Corner piece that holds one leaning net pole on a ball hopper. x from the robot's middle, y to the rear, z above the court.
- Hopper ring inside it: left face x = −161, rear face y = 150, corner radius 14. Two M4 screws come through the left face at y = 126, z = 435 and 457.
- Pole: axis through (−180, 161, 466) toward (−251, 666, 1431), a lean of 28°. Its foot is a sleeve of 15.9, reaching 36 down the axis from that point, with a 118° cone at the end and an M5 thread. The pole must come out with one screw from below.
- Neighbouring corner pieces meet it at x = 0 and y = 5: M3 bolts at y = 166.2 and at x = −171.2, each at z = 435 and 457.
- Room in height: z = 412 to 478.
- Load: 27 N at the pole's tip, 30 N m at the rim, mostly from the net's pull against the lean. The pole should bend first.
- Outdoors; 2,000 a year.

A slanted socket, a curved wall and two bolting lugs in one piece mean moulding. Glass-filled nylon, PA6-GF30, has the strength for the pole's 30 N m.

The lean is the problem: a 28° hole would need a slide in the mould. Instead the socket is drawn straight up, as a slanted cradle on the side of the lean and an upright hollow with a 3.8 rib opposite. A drill then bores the rib to 16, and its 118° point leaves the cone that centres the pole's foot. A 3 mm floor takes the screw and washer from below.

The piece is 41 high, from 425 to 466, which houses the 36 deep socket at its slant. The walls along the ring taper with the draft, from 4.15 at the top to 3.3 at the bottom. A pocket lightens the corner but leaves 2 or more round the socket. I estimate about 90 MPa there against 105, so this needs a test.

The M4 screws go into brass inserts, in holes drilled after moulding.

The part in CadQuery (millimetres):

```python
"""Rear left rim."""

import math
import cadquery as cq

CLEAR = {3: 3.4, 4: 4.5, 5: 5.5}  # ISO 273, medium
BODY_X = 161
BODY_HALF = 145
BODY_Y = 5
BODY_R = 14
RIM_Z, RIM_TOP, RIM_T = 425, 466, 3.8
RIM_LUG_T, RIM_LUG_OUT, RIM_LUG_Z, RIM_LUG_EDGE = 5.5, (18, 12), (435, 457), 6  # the quarters are bolted by lugs: at the ends and at the sides
RIM_HOLES, RIM_PILOT = [(121, z) for z in (435, 457)], (5, 5.5)  # for heat-set inserts M4
REAR_FOOT, REAR_TIP = cq.Vector(180, 161, RIM_TOP), cq.Vector(251, 666, 1431)
SOCKET_D, SOCKET_RIB, SOCKET_STOCK, DRILL_POINT = 16, 3.8, 1.5, 118  # the rib takes the net's pull on the pole
FERRULE_L = 36
SOCKET_FLOOR = 3
SOCKET_RECESS = 15


def slope(angle):
    return math.tan(math.radians(angle))


def outline(corners, z):
    """A wire at height z from corners (x, y, radius)."""
    points = [cq.Vector(x, y, z) for x, y, _ in corners]
    rounds = []
    for i, (point, corner) in enumerate(zip(points, corners)):
        r = corner[2]
        before = (points[i - 1] - point).normalized()
        after = (points[(i + 1) % len(points)] - point).normalized()
        half = before.getAngle(after) / 2
        length = r / math.tan(half)
        middle = point + (before + after).normalized() * (r / math.sin(half) - r)
        rounds.append((point + before * length, middle, point + after * length, r))
    edges = []
    for i, (start, middle, end, r) in enumerate(rounds):
        edges.append(cq.Edge.makeLine(rounds[i - 1][2], start))
        if r:
            edges.append(cq.Edge.makeThreePointArc(start, middle, end))
    return cq.Wire.assembleEdges(edges)


def lofted(rows, low, high=RIM_TOP):
    wires = [outline(row, z) for row, z in zip(rows, (low, high))]
    return cq.Workplane(obj=cq.Solid.makeLoft(wires, True))


def rounded(x0, x1, half_y, radius):
    """The corners of a rectangle with round corners."""
    return [(x0, -half_y, radius), (x1, -half_y, radius), (x1, half_y, radius), (x0, half_y, radius)]


def turned(profile):
    """A solid of revolution about z from corners (radius, z)."""
    return cq.Workplane("XZ").polyline(profile).close().revolve(360, (0, 0, 0), (0, 1, 0))


def pad(half_x, half_y, radius, z0, z1, draft):
    """A block with round corners from z0 to z1; it has its size at z0 and narrows toward z1 by the draft."""
    rows = [rounded(less - half_x, half_x - less, half_y - less, radius - less) for less in (0, abs(z1 - z0) * slope(draft))]
    return lofted(rows, z0, z1)


def pin(d, z0, z1, draft=1, at=(0, 0)):
    """A boss or core pin of diameter d at z0 that narrows toward z1."""
    profile = [(0, z0), (d / 2, z0), (d / 2 - abs(z1 - z0) * slope(draft), z1), (0, z1)]
    return turned(profile).translate((*at, 0))


def inset_pad(inset, z0, z1, draft):
    """The body's section, made smaller all round, from z0 to z1."""
    return pad(BODY_X - inset, BODY_HALF - inset, BODY_R - inset, z0, z1, draft)


POLE = cq.Plane(REAR_FOOT, normal=REAR_TIP - REAR_FOOT)  # z = 0 where the pole leaves the rim
CORNER_BLOCK = [[(160, 114, 0), (189, 114, 11), (189, 152, 11), (166.5, 152, 8), (166.5, 141.8, 0), (160, 140, 0)],
                [(160, 113, 0), (192, 113, 12), (192, 175, 13), (165.5, 175, 13), (165.5, 142.4, 0), (160, 141, 0)]]
CORNER_POCKET = [[(165.2, 118, 1), (187.2, 118, 7), (187.2, 137, 0.8), (177.2, 123.6, 9.5), (165, 139.4, 0.8)],
                 [(164.7, 117, 1), (188.8, 117, 8), (188.8, 139.9, 0.8), (177.2, 123.6, 10), (164.5, 141.1, 0.8)]]  # it follows the socket at a wall that bears the load at which its pole bends
SOCKET_SEAT = FERRULE_L + SOCKET_FLOOR
RIM_X, RIM_Y = BODY_X + RIM_T + 0.4, BODY_HALF + RIM_T + 0.4
RIM_SEAM, RIM_DRAFT = 0.05, 0.6
END_BOLT, SIDE_BOLT = (out - RIM_LUG_EDGE + half for out, half in zip(RIM_LUG_OUT, (RIM_Y, RIM_X)))


def pole_plane(offset):
    """The plane across the pole at an offset along it."""
    return cq.Plane(POLE.origin + POLE.zDir * offset, POLE.xDir, POLE.zDir)


def socket_core():
    """A socket as it is moulded: a slanted cradle on the side of the lean, and on the other an upright hollow with a rib across it. The drill then bores the rib to the ferrule."""
    lean, foot, r = cq.Vector(POLE.zDir.x, POLE.zDir.y, 0).normalized(), pole_plane(SOCKET_STOCK - FERRULE_L), SOCKET_D / 2 + 0.05
    rate = math.tan(math.acos(POLE.zDir.z))
    low, high = -r * rate - 0.2, RIM_TOP - foot.origin.z
    level = cq.Location(cq.Plane(foot.origin, lean, cq.Vector(0, 0, 1)))

    ribs, slots = [], []
    for z in (low, high):
        grow, nose = (high - z) * slope(RIM_DRAFT), high * rate - r / POLE.zDir.z + SOCKET_STOCK
        ribs.append(rounded(nose + grow - 4 * r, nose + grow, SOCKET_RIB / 2 + grow, 1))
        wide, back, tip = r + (z - low) * slope(RIM_DRAFT), low * rate - 0.3, z * rate + r / POLE.zDir.z
        slots.append(cq.Workplane("XY", origin=((back - wide + tip) / 2, 0, z)).slot2D(tip - back + wide, 2 * wide).val())
    rib = lofted(ribs, low, high).val().moved(level)
    core = cq.Solid.makeLoft(slots, True).moved(level)
    above = cq.Workplane(foot).rect(200, 200).extrude(100)
    return cq.Workplane(obj=core).intersect(above).cut(cq.Workplane(obj=rib))


def foot_cone(r):
    """The socket's floor is the drill's point, which centres the ferrule: its height at a radius."""
    return (r - CLEAR[5] / 2) / slope(DRILL_POINT / 2) - FERRULE_L


def rim_quarter():
    """The right-hand quarter of the rim at the rear, with its socket and two lugs."""
    reach = 110
    fit = 0.05 + (RIM_TOP - RIM_Z) * slope(RIM_DRAFT)
    rim = (
        pad(RIM_X, RIM_Y, BODY_R + RIM_X - BODY_X, RIM_TOP, RIM_Z, RIM_DRAFT)
        .union(pad(RIM_LUG_T, RIM_Y + RIM_LUG_OUT[0], 2, RIM_TOP, RIM_Z, RIM_DRAFT))
        .union(pad(RIM_X + RIM_LUG_OUT[1], RIM_LUG_T, 2, RIM_TOP, RIM_Z, RIM_DRAFT))
        .translate((0, BODY_Y, 0))
        .union(lofted(CORNER_BLOCK, RIM_Z))
        .cut(inset_pad(-fit, RIM_Z, RIM_TOP, RIM_DRAFT).translate((0, BODY_Y, 0)))
        .intersect(pad(reach, reach, 1, RIM_TOP, RIM_Z, RIM_DRAFT).translate((reach + RIM_SEAM, BODY_Y + reach + RIM_SEAM, 0)))
        .cut(socket_core())
        .cut(lofted(CORNER_POCKET, RIM_Z + SOCKET_FLOOR))
    )

    # the seat of the pole screw's washer
    middle = pole_plane(-SOCKET_SEAT - 3).origin
    below = cq.Workplane(pole_plane(-SOCKET_SEAT)).rect(200, 200).extrude(-100)
    rim = rim.cut(pin(SOCKET_RECESS, RIM_Z, RIM_Z + 15, 2, (middle.x, middle.y)).intersect(below))

    r = SOCKET_D / 2
    drill = turned([(0, foot_cone(0)), (r, foot_cone(r)), (r, r), (0, r)]).val().moved(cq.Location(POLE))
    rim = rim.cut(cq.Workplane(obj=drill))
    rim = rim.cut(cq.Workplane(pole_plane(-SOCKET_SEAT - 1)).circle(CLEAR[5] / 2).extrude(SOCKET_FLOOR + 2))

    rim = rim.cut(
        cq.Workplane("YZ")
        .pushPoints([(BODY_Y + y, z) for y, z in RIM_HOLES])
        .circle(RIM_PILOT[0] / 2)
        .extrude(BODY_X + RIM_PILOT[1])
    )
    for plane, across in (
        (cq.Workplane("YZ"), BODY_Y + END_BOLT),
        (cq.Workplane("XZ", origin=(0, BODY_Y, 0)), SIDE_BOLT),
    ):
        rim = rim.cut(
            plane.pushPoints([(across, z) for z in RIM_LUG_Z])
            .circle(CLEAR[3] / 2)
            .extrude(1.5 * RIM_LUG_T, both=True)
        )
    return rim


result = rim_quarter().mirror("YZ")
```
